Lower shell of a radio-controlled bait boat for fresh water; 30,000 a year. Datum: centreline, stern edge of the deck, ground (x, y, z in mm).

- Floats 3.5 kg, of which 1.5 kg is bait centred at y 68.
- Deck: 270 wide, 500 long, seated at z 97.5. ST2.9 screws 7.3 inside its edge at y 15, 65, 115, 165, 215, 307, 389, 452 and at the bow, 493. From below, ST2.2 screws at y 7.3, x ±18.5, ±55.5, ±92.5, into 5 mm spigots reaching z 92.5.
- Sealing cord, 3.2 thick, 15.1 inside that edge.
- Two motor pods, 34 across, axes x ±71, z 24.5, y 65 to 161. Saddles 15 x 56 rise to z 49 and carry a 1.5 mm gasket, their screw bosses to z 50.2; screws at y 100 and 141; plug 8.7 x 8.5 passes at y 130.
- Propellers, 32 across, y 38 to 52.
- Guard screws: 33 either side of each pod axis at y 32.5, 29.5 at y 95.
- ST2.9 seats: battery tray x ±29, y 295 and 331, z 65; ballast x ±16, y 432, z 80; cable clips x ±61, y 170, z 53.

With 1.5 kg so far aft, the buoyancy has to be there too. The bottom is a shallow V of 4.7 degrees that stays at full depth to y 165 and only then rises to the bow. An arched recess of 25.5 mm radius gives each propeller water above its tips.

The shell is moulded ABS with 2.5 mm walls. Everything opens up or down, so the tool needs no slides: the pod pockets, the screw bosses and the plug windows all lie in that direction. Each pod's saddle enters a pocket in the bottom, and a skirt under the bottom follows the pod's upper side with 0.6 mm of play.

A low rib inside the cord's line keeps the cord in place on the rim. The rim turns down into a band, which stiffens the edge between screws. Four thin frames, 9 mm deep, stiffen the bottom and sides. The tray, ballast and clips stand on bosses that rise from the floor, so none of their screws pierces the hull. In the six bosses of tray and ballast the cores of the pilot holes run on down to 1 mm above the floor, 14 to 17 mm deep in all. If they ended at the 8.3 mm that the screws need, the bosses would be solid for 7 to 10 mm below them, 6.4 mm across on a 2.5 mm wall: they would leave sink marks in the bottom and slow the moulding. The cores narrow all the way, from 2.5 mm at the mouth to 2.1 mm at the end, so the screws grip as they would in a short hole.

The part in CadQuery (millimetres):

```python
"""Hull."""

import math
import cadquery as cq

WALL = 2.5  # hull, deck and guards
THIN = 2  # the skirt's wall and, nearly, the rim's band
RIB = 1.5
CORNER_R, THIN_CORNER_R, ROOT_R = 1.2, 1, 0.5  # inside corners between walls, and at the roots of ribs and low steps
DRAFT = 0.75
BOSS_D, PILOT_D, CLEAR_D = 6, 2.3, 3.2  # for ST2.9 tapping screws
SMALL_BOSS_D, SMALL_PILOT_D, SMALL_CLEAR_D = 5, 1.75, 2.4  # for ST2.2 tapping screws
PILOT_DEPTH, SMALL_PILOT_DEPTH = 8.3, 6.8
GUNWALE = 15, ((135, 200), (132, 300), (119, 352), (98, 400), (72, 440), (40, 475), (0, 504))
BILGE = 7, ((114, 200), (111, 290), (97, 352), (62, 412), (0, 458))
JOINT_Z = 97.5
BAND_Z = 88.7
BAND_IN = 2.2
SHEER_IN = 16.5
TRANSOM_Y = 16.5
RIM_SCREW_IN = 7.3
RIM_SCREW_YS = 15, 65, 115, 165, 215, 307, 389, 452
BOW_SCREW_Y = 493
STERN_SCREW_X = 55.5
STERN_PITCH, STERN_SEAT_Z, SPIGOT_Z, SPIGOT_PLAY = 37, 90.5, 92.5, 0.2  # four more stern screws lie up behind the band
CORD_IN = 15.1
CORD_CORNER_R = 11
CORD_RIB_IN = 17
CORD_RIB_H = 2
BILGE_Z, TRANSOM_RAKE, CHINE_R = 25, 3, 3.5
TRANSOM_HALVES = 103.5, 112.3  # at the bilge line and under the rim; ahead of the transom the sides swell out to the seal
KEEL_Z, DEADRISE, RUN_Y, WING_X = 36, 4.7, 165, 130
KEEL = (230, 37), (290, 40), (365, 46), (420, 54), (465, 70), (495, 104)  # y, z: the hull is deepest aft, under the bait
WING = (230, 50), (290, 57), (365, 65), (420, 71), (465, 88), (495, 128)  # the bottom carried out to WING_X
TUNNEL_X, TUNNEL_Z, TUNNEL_R, TUNNEL_YS, TUNNEL_EDGE_R = 68, 28.6, 25.5, (48, 76), 2.5
GATE_PAD = 160, 31.4, 6  # y, z and diameter of the sprue's seat on the keel
FRAME_YS, FRAME_DEPTH = (180, 235, 360, 405), 9
TRIM = (56, 40, 12)
TRIM_Y = 432
TRIM_Z = 80
TRIM_SCREW_X = 16
POD_X, POD_Y, POD_Z, POD_D = 71, 75, 24.5, 34
SADDLE_YS, SADDLE_W, SADDLE_H, SADDLE_WIRE_Y = (25, 66), 15, 25.7, 55
CRADLE_Y, CRADLE_Z, CRADLE_SIZE = 29, 31.5, (40.4, 40)
POCKET_R = 0.6  # in the corner of each saddle's pocket, clear of the gasket
PLUG_WINDOW = (9.4, 11, 1)
P_CLIP_Y = 170
P_CLIP_Z = 53
P_CLIP_SCREW = 10
GUARD_TABS = ((33, 32.5), (29.5, 95))
TRAY_Y = 311
TRAY_Z = 65
TRAY_SCREWS = ((-29, -16), (-29, 20), (29, -16), (29, 20))
SIDES = -1, 1


def tan(degrees):
    return math.tan(math.radians(degrees))


def sin(degrees):
    return math.sin(math.radians(degrees))


def cos(degrees):
    return math.cos(math.radians(degrees))


def peg(d, root, tip):
    """A drafted round on the z axis: d across at the height tip, thicker toward root."""
    length = abs(tip - root)
    cone = cq.Solid.makeCone(d / 2 + length * tan(DRAFT), d / 2, length, cq.Vector(0, 0, root), cq.Vector(0, 0, tip - root))
    return cq.Workplane(obj=cone)


def pad(width, length, radius, root, tip, draft=DRAFT):
    """A drafted block with round corners: width x length at the height tip, larger toward root."""
    ends = []
    for z, grow in ((root, abs(tip - root) * tan(draft)), (tip, 0)):
        end = cq.Sketch().rect(width + 2 * grow, length + 2 * grow).vertices().fillet(radius + grow)
        ends.append(end.moved(cq.Location(cq.Vector(0, 0, z))))
    return cq.Workplane().placeSketch(*ends).loft(ruled=True)


def rounded_tip(block, radius):
    """A block with the edges of its top rounded."""
    return block.faces(">Z").edges().fillet(radius)


def copies(block, places):
    """A block set down at each of the places."""
    return cq.Workplane(obj=cq.Compound.makeCompound([block.val().moved(cq.Location(cq.Vector(*place))) for place in places]))


def sharp_edges(part, least):
    """The edges at which two faces turn by least degrees or more."""

    def sharp(edge):
        middle = edge.positionAt(0.5)
        normals = [face.normalAt(middle) for face in edge.ancestors(part.val(), "Face").Faces()]
        return len(normals) == 2 and math.degrees(normals[0].getAngle(normals[1])) >= least

    return part.edges().filter(sharp)


def seams(edges, *parts):
    """Those of a body's edges along which the parts it was made from meet: none of the parts has them."""
    old = cq.Compound.makeCompound([edge for part in parts for edge in part.edges().vals()])

    def fresh(edge):
        spots = [cq.Vertex.makeVertex(*edge.positionAt(t).toTuple()) for t in (0.3, 0.6)]
        return any(spot.distance(old) > 0.001 for spot in spots)

    return edges.filter(fresh)


def ruled(*wires):
    return cq.Workplane(obj=cq.Solid.makeLoft(list(wires), True))


def side_curve(line):
    points = [cq.Vector(x, y) for x, y in line[1]]
    last, before = (points[-1] - points[-2]).normalized(), (points[-1] - points[-3]).normalized()
    return cq.Edge.makeSpline(points, [cq.Vector(0, 1), last + (last - before) * 0.9])


def inside(line, t, inset):
    """The point that lies inset inside the starboard curve of a line, at the share t of its length."""
    curve = side_curve(line)
    way = curve.tangentAt(t)
    return curve.positionAt(t) + cq.Vector(-way.y, way.x) * inset


def share(short):
    """The share of a curve's length up to which short(t) holds."""
    low, high = 0, 1
    for _ in range(32):
        t = (low + high) / 2
        low, high = (t, high) if short(t) else (low, t)
    return low


def plan(line, z, inset, stern, corner=2, tail=None):
    """The closed outline that lies inset inside a line at the height z, cut square at y = stern; with tail, its sides draw in aft to that half-breadth."""
    radius = max(line[0] - inset, 3)
    end = share(lambda t: inside(line, t, inset + radius).x > 0)
    points = [inside(line, end * k / 10, inset) for k in range(11)]
    half, tip = points[0].x, inside(line, end, inset + radius).y + radius
    heel = (tail or half) - corner
    splay = 2 * math.degrees(math.atan((half - corner - heel) / (points[0].y - stern - corner)))
    bend = [(heel + corner * cos(a), stern + corner * (1 - sin(a))) for a in (90, 45 + splay / 2, splay)]
    way = side_curve(line).tangentAt(end)

    def at(x, y):
        return cq.Vector(x, y, z)

    edges = [cq.Edge.makeLine(at(-heel, stern), at(heel, stern))]
    for side in SIDES:
        turn = [at(side * x, y) for x, y in bend]
        shoulder = at(side * half, points[0].y)
        edges.append(cq.Edge.makeThreePointArc(*turn))
        if tail:
            edges.append(cq.Edge.makeTangentArc(shoulder, cq.Vector(0, -1, 0), turn[-1]))
        else:
            edges.append(cq.Edge.makeLine(turn[-1], shoulder))
        edges.append(cq.Edge.makeSpline([at(side * p.x, p.y) for p in points], [cq.Vector(0, 1, 0), cq.Vector(side * way.x, way.y, 0)]))
    edges.append(cq.Edge.makeThreePointArc(at(points[-1].x, points[-1].y), at(0, tip), at(-points[-1].x, points[-1].y)))
    return cq.Wire.assembleEdges(edges)


def rim_block(inset, root, tip, draft=1, corner=2):
    """The gunwale's outline, inset at the height root and drawn in by the draft toward tip."""
    drawn = inset + abs(tip - root) * tan(draft)
    return ruled(plan(GUNWALE, root, inset, inset, corner), plan(GUNWALE, tip, drawn, drawn, corner))


def rim_screws():
    half, straight = GUNWALE[1][0]
    halves = [half - RIM_SCREW_IN if y <= straight else inside(GUNWALE, share(lambda t: inside(GUNWALE, t, RIM_SCREW_IN).y < y), RIM_SCREW_IN).x for y in RIM_SCREW_YS]
    return [(side * x, y) for x, y in zip(halves, RIM_SCREW_YS) for side in SIDES] + [(0, BOW_SCREW_Y)]


def bottom_z(x):
    """Height of the hull's bottom in the straight run aft."""
    return KEEL_Z + abs(x) * tan(DEADRISE)


GUARD_SCREWS = [(POD_X + side * x, y) for x, y in GUARD_TABS for side in SIDES]
BUFFERS = [(side * STERN_SCREW_X, RIM_SCREW_IN) for side in SIDES]
SUNK_SCREWS = [(x + side * STERN_PITCH, y) for x, y in BUFFERS for side in SIDES]
STERN_SCREWS = BUFFERS + SUNK_SCREWS  # driven from below, as the bait's hoppers on the deck cover them
TRIM_SCREWS = [(side * TRIM_SCREW_X, TRIM_Y) for side in SIDES]
CLIP_SCREWS = [(side * (POD_X - P_CLIP_SCREW), P_CLIP_Y) for side in SIDES]
POD_SCREWS = [(side * POD_X, POD_Y + y) for side in SIDES for y in SADDLE_YS]
SADDLE_Z, SADDLE_MID, SADDLE_L = POD_Z + SADDLE_H, sum(SADDLE_YS) / 2, SADDLE_YS[1] - SADDLE_YS[0]
RIM_BOSS_FOOT = BAND_Z + 0.3
CORD_RIB_R = CORD_CORNER_R + CORD_IN - CORD_RIB_IN


def above_bottom(wall):
    """All that lies above the hull's bottom, or wall inside it, out to WING_X."""
    sections = []
    for x, rows in ((-WING_X, WING), (0, KEEL), (WING_X, WING)):
        points = [(y - 0.6 * wall, z + 1.03 * wall) for y, z in ((RUN_Y, bottom_z(x)), *rows)]
        section = (
            cq.Workplane("YZ", origin=(x, 0, 0))
            .moveTo(0, points[0][1])
            .lineTo(*points[0])
            .spline(points, tangents=[(1, 0), (1, 1.25)])
            .lineTo(points[-1][0], 2 * JOINT_Z)
            .lineTo(0, 2 * JOINT_Z)
            .close()
        )
        sections.append(section.val())
    return ruled(*sections)


def hull_body(wall):
    """The hull up to the rim, or the room that lies wall inside it."""
    corner, (low, high) = CHINE_R + 1 - wall, TRANSOM_HALVES
    body = ruled(
        plan(BILGE, BILGE_Z, wall, TRANSOM_Y + TRANSOM_RAKE + wall, corner, low - wall),
        plan(GUNWALE, JOINT_Z, SHEER_IN + wall, TRANSOM_Y + wall, corner, high - wall),
    )
    return body.intersect(above_bottom(wall))


def tunnel(wall):
    """The arched recess over a propeller."""
    start, end = TUNNEL_YS
    return (
        cq.Workplane()
        .moveTo(0, 0)
        .lineTo(TUNNEL_R + wall, 0)
        .lineTo(TUNNEL_R + wall, start)
        .tangentArcPoint((TUNNEL_R / 2 + wall * 0.7, end + wall), relative=False)
        .lineTo(0, end + wall)
        .close()
        .revolve(360, (0, 0, 0), (0, 1, 0))
        .rotate((0, 0, 0), (0, 1, 0), 90)
    )


def gate_seat(wall):
    """A shallow cone on the keel, or the room inside it."""
    y, z, d = GATE_PAD
    height = KEEL_Z + 1.8 - z
    cone = cq.Solid.makeCone(d / 2 - 0.4 * wall, d / 2 - 0.4 * wall + height, height, cq.Vector(0, y, z + wall), cq.Vector(0, 0, 1))
    return cq.Workplane(obj=cone)


tunnels = [(side * TUNNEL_X, 0, TUNNEL_Z) for side in SIDES]
saddles = [(side * POD_X, POD_Y + SADDLE_MID) for side in SIDES]
pocket = SADDLE_W + 4
guard_screws = [(side * x, y, bottom_z(x)) for x, y in GUARD_SCREWS for side in SIDES]
tray_screws = [(x, TRAY_Y + y) for x, y in TRAY_SCREWS]
under = JOINT_Z - WALL

# a skirt on the bottom, which the pod lies in
cradle = (
    pad(*CRADLE_SIZE, 3, SADDLE_Z, CRADLE_Z)
    .cut(pad(*(size - 2 * THIN for size in CRADLE_SIZE), 1.2, CRADLE_Z - 1, SADDLE_Z + 1))
    .cut(cq.Workplane("XZ", origin=(0, 0, POD_Z)).circle(POD_D / 2 + 0.6).extrude(CRADLE_SIZE[1], both=True))
)
cradles = copies(cradle, [(side * POD_X, POD_Y + CRADLE_Y) for side in SIDES])

outside = (
    hull_body(0)
    .edges()
    .filter(lambda e: e.BoundingBox().zmax < under and e.BoundingBox().xlen > 0.5 and abs(e.positionAt(0.5).y - RUN_Y) > 1)
    .fillet(CHINE_R)
)
arches = copies(tunnel(0), tunnels)
arched = outside.cut(arches)
outside = seams(arched.edges().filter(lambda e: e.Length() > 0.5), outside, arches).fillet(TUNNEL_EDGE_R)
skirted = outside.union(cradles)
outside = seams(skirted.edges(), outside, cradles).fillet(ROOT_R)
# pockets for the pods' saddles
outside = outside.cut(copies(rounded_tip(pad(pocket, SADDLE_L + pocket, pocket / 2 - 0.5, KEEL_Z, SADDLE_Z, 2), POCKET_R), saddles))

room = hull_body(WALL).cut(copies(tunnel(WALL), tunnels))
room = sharp_edges(room, 40).filter(lambda e: e.BoundingBox().zmax < under).fillet(CORNER_R)
humps = copies(
    rounded_tip(pad(pocket + 2 * WALL, SADDLE_L + pocket + 2 * WALL, pocket / 2 + WALL - 0.5, KEEL_Z, SADDLE_Z + WALL, 2), POCKET_R + WALL),
    saddles,
)
humped = room.cut(humps)
room = seams(humped.edges().filter(lambda e: e.Length() > 0.5), room, humps).fillet(CORNER_R)

frames = (
    copies(pad(2 * WING_X, 1.1, 0.3, BILGE_Z, BAND_Z, 0.55), [(0, y) for y in FRAME_YS])
    .cut(above_bottom(FRAME_DEPTH + WALL))
    .union(copies(peg(BOSS_D, BILGE_Z, TRAY_Z), tray_screws))
    .union(copies(peg(BOSS_D, BILGE_Z, TRIM_Z), TRIM_SCREWS))
    .union(copies(pad(1.1, TRIM[1] - 4, 0.3, BILGE_Z, TRIM_Z, 0.55), TRIM_SCREWS))
    .union(copies(peg(BOSS_D + 0.4, BILGE_Z, P_CLIP_Z), CLIP_SCREWS))
    .union(copies(peg(SMALL_BOSS_D, 0, SMALL_PILOT_DEPTH), guard_screws))
    .intersect(hull_body(WALL / 2))
)

reach = 25  # from the seats of tray and ballast to below the floor
# their pilots, PILOT_D across at PILOT_DEPTH, narrow on down to 1 mm above the floor, so that the bosses don't sink
cores = copies(
    peg(PILOT_D - 2 * (reach - PILOT_DEPTH) * tan(DRAFT), 1, -reach),
    [(x, y, TRAY_Z) for x, y in tray_screws] + [(x, y, TRIM_Z) for x, y in TRIM_SCREWS],
).intersect(room.translate((0, 0, 1)))

rim = rim_block(BAND_IN, JOINT_Z, BAND_Z, 3).cut(rounded_tip(rim_block(BAND_IN + THIN + 0.3, BAND_Z - 1, under), THIN_CORNER_R))

stern_boss_d = SMALL_BOSS_D + 2 * SPIGOT_PLAY + 2 * RIB
bosses = (
    copies(peg(BOSS_D + 0.4, under + 1, RIM_BOSS_FOOT), rim_screws())
    .union(copies(peg(stern_boss_d, under + 1, RIM_BOSS_FOOT), BUFFERS))
    .union(copies(peg(stern_boss_d, under + 1, STERN_SEAT_Z), SUNK_SCREWS))
)

# keeps the sealing cord in its place
cord_rib = rim_block(CORD_RIB_IN, JOINT_Z - 1, JOINT_Z + CORD_RIB_H, corner=CORD_RIB_R).cut(
    rim_block(CORD_RIB_IN + RIB, JOINT_Z + CORD_RIB_H + 1, JOINT_Z - 2, corner=CORD_RIB_R - RIB)
)

rimmed = outside.union(rim)
hull = seams(rimmed.edges().filter(lambda e: abs(e.Center().z - under) < 0.1), outside, rim).fillet(CORNER_R)
hull = hull.union(bosses).union(cord_rib).union(gate_seat(0)).cut(room).cut(gate_seat(WALL))
framed = hull.union(frames)
hull = seams(
    framed.edges().filter(lambda e: min(abs(e.positionAt(0.5).y - y) for y in FRAME_YS) < RIB), hull, frames
).fillet(ROOT_R)
hull = (
    hull.cut(copies(peg(PILOT_D, JOINT_Z + 1, BAND_Z + 1.8), rim_screws()))
    # sockets for the deck's spigots
    .cut(copies(peg(SMALL_BOSS_D + 2 * SPIGOT_PLAY, JOINT_Z + 1, SPIGOT_Z), STERN_SCREWS))
    .cut(copies(peg(SMALL_CLEAR_D, JOINT_Z, BAND_Z), STERN_SCREWS))
    .cut(cores)
    .cut(copies(peg(PILOT_D, 1, -PILOT_DEPTH), [(x, y, P_CLIP_Z) for x, y in CLIP_SCREWS]))
    .cut(copies(peg(SMALL_PILOT_D, -1, SMALL_PILOT_DEPTH - RIB), guard_screws))
    .cut(copies(cq.Workplane().cylinder(3 * WALL, CLEAR_D / 2), [(x, y, SADDLE_Z) for x, y in POD_SCREWS]))
    .cut(copies(pad(*PLUG_WINDOW, WALL + 1, -1), [(side * POD_X, POD_Y + SADDLE_WIRE_Y, SADDLE_Z) for side in SIDES]))
)

result = hull
```
